Two beams carry the side edges of a thin sheet in a laser cutter, each under a jaw 1038 long and 50 wide. At worst each beam carries 10 kg of sheet. The nozzle follows the sheet's height.

Lengths are from the beam's middle, heights from the tops of its two rail carriages.
- Carriages: at ±475, M5 threads 36 across the beam and 32 along it.
- Sheet: underside at 20.
- Two air cylinders hang below, at -64 and +336, and pull the jaw down with 340 N each. M6 threads on a 32.5 square, rods 12 thick.
- End plates: two M4 screws each, 28 apart, at height 10.
- Locking lug: two M5 screws, 56 apart, beside the carriage at +475; left on one beam, right on the other.
- Earth lead: M5, on one side at -395. The height sensor's current returns from the sheet through the beam.

400 a year.

The sheet lies straight on this beam, so its top must be flat, free of screw heads and electrically bare. I use 6061 flat bar, 50 x 25 mm and 1040 long, sawn, then faced to 20 mm and counterbored on a router. It is not anodised, because the oxide would insulate the sheet from earth.

The 20 mm thickness follows from the sheet's height above the carriages. With 100 N of sheet and 46 N of beam, jaw and cylinders spread over the 950 mm span, the sag is 5 x 146 x 950³ / (384 x 69,000 x 33,300) = 0.7 mm, which the nozzle can follow.

The M5 heads are 5 mm high and sunk 5.5; the M6 heads are 6 and sunk 7. Each cylinder hangs on two screws across a diagonal, and its rod passes a 12.5 mm hole.

The upper long edges are bevelled 3 mm, so that a sagging sheet does not catch on them. Lug threads on both sides let one part serve left and right.

CAD program (build123d, mm):

```python
"""Clamp beam."""

from build123d import *

PX, NX, PY, NY, PZ, NZ = (1, 0, 0), (-1, 0, 0), (0, 1, 0), (0, -1, 0), (0, 0, 1), (0, 0, -1)
CUT = Mode.SUBTRACT
G_EIGHTH, G_QUARTER, G_THREE_EIGHTHS, G_HALF = 9.73, 13.16, 16.66, 20.96  # pipe threads
PITCH = {G_EIGHTH: 0.907, G_QUARTER: 1.337, G_THREE_EIGHTHS: 1.337, G_HALF: 1.814, 2.5: 0.45, 3: 0.5, 4: 0.7, 5: 0.8, 6: 1, 8: 1.25, 10: 1.5, 12: 1.75, 16: 2, 30: 3.5}
CLEARANCE = {2.5: 2.9, 3: 3.4, 4: 4.5, 5: 5.5, 6: 6.6, 8: 9, 10: 11, 16: 18}
COUNTERBORE = {3: 6.5, 4: 8, 5: 10, 6: 11, 8: 15}


def pair(half, centre=0):
    return (centre - half, centre + half)


def grid(xs, ys, zs):
    xs, ys, zs = (v if isinstance(v, (list, tuple)) else [v] for v in (xs, ys, zs))
    return [(x, y, z) for x in xs for y in ys for z in zs]


def within(frames, points):
    """The points, as they lie when drawn in each of the frames."""
    return [tuple((frame * Pos(p)).position) for frame in frames for p in points]


OPENING_AT = 55
BLOCK = {20: (30, 4.6, 44, 77.5, 50.5, 36, 32, 6), 15: (28, 4.3, 34, 61.4, 39.4, 26, 26, 5)}
BLOCK_H = BLOCK[20][0]
FIELD = 600
FIELD_Y = 191
FIXTURE_RAILS = pair(475)
CLAMP_W = 50
CLAMP_T = 20
CLAMP_L = 1040
SHEET_LEAD = 3
CLAMP_CYLINDERS = pair(FIELD / 3, FIELD_Y - OPENING_AT)
CYLINDER_HOLES = grid(pair(16.25), pair(16.25), 0)
CYLINDER_BOLTS = CYLINDER_HOLES[::3]  # across a diagonal
WORK_EARTH = (CLAMP_W / 2, -395, 8)  # the lug that earths the fixture and the sheet
CLAMP_END_HOLES = grid(pair(14), 0, CLAMP_T / 2)
LOCK_HOLES = grid(0, pair(28), CLAMP_T / 2)


def block(x, y, z, mode=Mode.ADD):
    with Locations((min(x), min(y), min(z))):
        Box(abs(x[1] - x[0]), abs(y[1] - y[0]), abs(z[1] - z[0]), align=Align.MIN, mode=mode)


def rods(places, way, d, length, mode=Mode.ADD):
    with Locations(*[Plane(p, z_dir=way) for p in places]):
        Cylinder(d / 2, length, align=(Align.CENTER, Align.CENTER, Align.MIN), mode=mode)


def holes(places, way, d, depth):
    rods(places, way, d, depth, CUT)


def tapped(places, way, thread, depth, pitch=None):
    """Blind threads, drilled three pitches deeper."""
    pitch = pitch or PITCH[thread]
    holes(places, way, thread, depth)
    holes(places, way, round(thread - pitch, 1), depth + 3 * pitch)


def counterbored(places, way, thread, depth, sink):
    holes(places, way, CLEARANCE[thread], depth)
    holes(places, way, COUNTERBORE[thread], sink)


def moved(points, x=None, y=None, z=None):
    """The same pattern on another face."""
    return [tuple(old if new is None else new for old, new in zip(p, (x, y, z))) for p in points]


def block_holes(size, rise=0):
    top, *_, along, across, _ = BLOCK[size]
    return grid(pair(along / 2), pair(across / 2), top + rise)


with BuildPart() as beam:
    block(pair(CLAMP_W / 2), pair(CLAMP_L / 2), (0, CLAMP_T))
    chamfer(beam.edges().filter_by(Axis.Y).group_by(Axis.Z)[-1], SHEET_LEAD)
    counterbored(within([Pos(0, y, -BLOCK_H) for y in FIXTURE_RAILS], block_holes(20, CLAMP_T)), NZ, 5, CLAMP_T, 5.5)
    counterbored(within([Pos(0, y, CLAMP_T) for y in CLAMP_CYLINDERS], CYLINDER_BOLTS), NZ, 6, CLAMP_T, 7)
    holes(grid(0, CLAMP_CYLINDERS, 0), PZ, 12.5, CLAMP_T)
    for y, way in zip(pair(CLAMP_L / 2), (PY, NY)):
        tapped(moved(CLAMP_END_HOLES, y=y), way, 4, 10)
    for x, way in zip(pair(CLAMP_W / 2), (PX, NX)):
        tapped(within([Pos(x, FIXTURE_RAILS[1], 0)], LOCK_HOLES), way, 5, 11)
    tapped([WORK_EARTH], NX, 5, 11)

result = beam.part
```
